Design the paint nozzle of an air spray gun. Measure back from its front tip.
- Needle: 3 mm, with a 60° cone that must seal on a 1.4 mm bore, 1.5 mm behind the tip.
- Air cap in front: 4 mm centre hole, flush with the tip. The slot between them should pass about 7 mm². The cap's chamber is 18 mm across at 12 mm, and the cap centres on a cone that grows from 18 mm there to 21 mm at 15 mm.
- Holder behind: M12 x 1 female thread from 20 to 27.4 mm, then a 90° hollow cone, 9.2 mm across at 29 mm and 7.2 mm at 30 mm, which must part air from paint.
- A plastic seal ring of 19.5 mm bore, from 17 to 20 mm, parts atomising air inside it from fan air outside.

Atomising air arrives inside that ring and needs 18 mm² through to the cap. Solvent paint, thinner flushing, tightened to about 10 Nm, removed by painters. 20,000 a year.

Paint and thinner touch it all day and the needle shuts on it, so I turn it from 303 stainless steel and passivate it.

The bore is 1.4 mm for 1.5 mm, then opens in a 60° cone for the needle and a 6.4 mm paint way. Seat, thread and tail are cut in one chucking, so the needle meets its seat squarely.

The tip is 2.6 mm across: π/4 × (4² − 2.6²) = 7.3 mm² of slot. Six 2 mm holes on a 14.8 mm circle give 18.8 mm² for the air. They pass just outside the thread and open inside the cap's chamber.

The flange carries the cap's cone. Behind it a 19.6 mm pilot grips the seal ring by 0.1 mm. It ends at 18.8 mm, which leaves a ring-shaped space, so the air holes need not line up with those behind.

The tail ends in a 90° cone that seats metal on metal. A 10 mm hexagon in front takes a spanner and leaves 1.8 mm of wall over the paint way.

The part in CadQuery (millimetres):

```python
"""Nozzle."""

from math import cos, radians, tan
import cadquery as cq

POINT, CONE = tan(radians(31)), tan(radians(60))  # length of a 118 degree drill point and of a 60 degree cone for each mm of radius
LEAD = 0.7
FINE = 1
NOZZLE_M = 12
CONE_TOOL = 6.35
CAP_BACK = 15
NOZZLE_D, CHAMBER_R, NOZZLE_FLANGE = 21, 9, 12
ORIFICE_D, NEEDLE_SEAT, TIP_D, NOZZLE_FLATS, NOZZLE_RIM, NOZZLE_BACK, NOZZLE_END, PILOT_D, TAIL_R = 1.4, 1.5, 2.6, 10, 16.5, 18.8, 30, 19.6, 3.6
THREAD_START, THREAD_END = 20.4, 25.8
RELIEF_R = (NOZZLE_M - 1.4 * FINE) / 2  # the undercut between the male thread and its shoulder
NOZZLE_AIR = (7.4, 2, 6)  # air holes: circle's radius, diameter, count
CORE_R = NOZZLE_M / 2 - LEAD
NOZZLE = [
    (0, 0),
    (TIP_D / 2, 0),
    (TIP_D / 2, 1.2),
    (5.7, 8),
    (5.7, NOZZLE_FLANGE),
    (CHAMBER_R, NOZZLE_FLANGE),
    (NOZZLE_D / 2, CAP_BACK),
    (NOZZLE_D / 2, NOZZLE_RIM),
    (PILOT_D / 2, NOZZLE_RIM),
    (PILOT_D / 2, NOZZLE_BACK - 0.4),
    (PILOT_D / 2 - 0.4, NOZZLE_BACK),
    (RELIEF_R, NOZZLE_BACK),
    (RELIEF_R, THREAD_START),
    (NOZZLE_M / 2, THREAD_START),
    (NOZZLE_M / 2, THREAD_END - LEAD),
    (CORE_R, THREAD_END),
    (CORE_R, NOZZLE_END - (CORE_R - TAIL_R)),
    (TAIL_R, NOZZLE_END),  # its 90 degree tail seats in the holder, and parts air from paint
    (0, NOZZLE_END),
]
SEAT_DEPTH = NOZZLE_END - NEEDLE_SEAT - (CONE_TOOL - ORIFICE_D) / 2 * CONE


def revolved(profile):
    """The solid that a profile sweeps about z."""
    return cq.Workplane("XZ").polyline(profile).close().revolve(360, (0, 0), (0, 1))


def hole(d, depth, point, above=3):
    """A pointed hole, from a little above its mouth."""
    shoulder, top = NOZZLE_END - depth, NOZZLE_END + above
    return revolved([(0, shoulder - d / 2 * point), (d / 2, shoulder), (d / 2, top), (0, top)])


# Everything outside the hexagon, in front of the flange
waste = (
    cq.Workplane("XY")
    .circle(30)
    .polygon(6, NOZZLE_FLATS / cos(radians(30)))
    .extrude(NOZZLE_FLANGE)
)

air_radius, air_d, air_count = NOZZLE_AIR
orifice = cq.Workplane("XY").circle(ORIFICE_D / 2).extrude(200, both=True)
air_holes = (
    cq.Workplane("XY")
    .polarArray(air_radius, 0, 360, air_count)
    .circle(air_d / 2)
    .extrude(200, both=True)
)

result = (
    revolved(NOZZLE)
    .cut(waste)
    .cut(hole(6.4, SEAT_DEPTH, POINT))
    .cut(hole(CONE_TOOL, SEAT_DEPTH, CONE))  # the cone is the needle's seat; it is cut to size and not lapped
    .cut(orifice)
    .cut(air_holes)
)
```
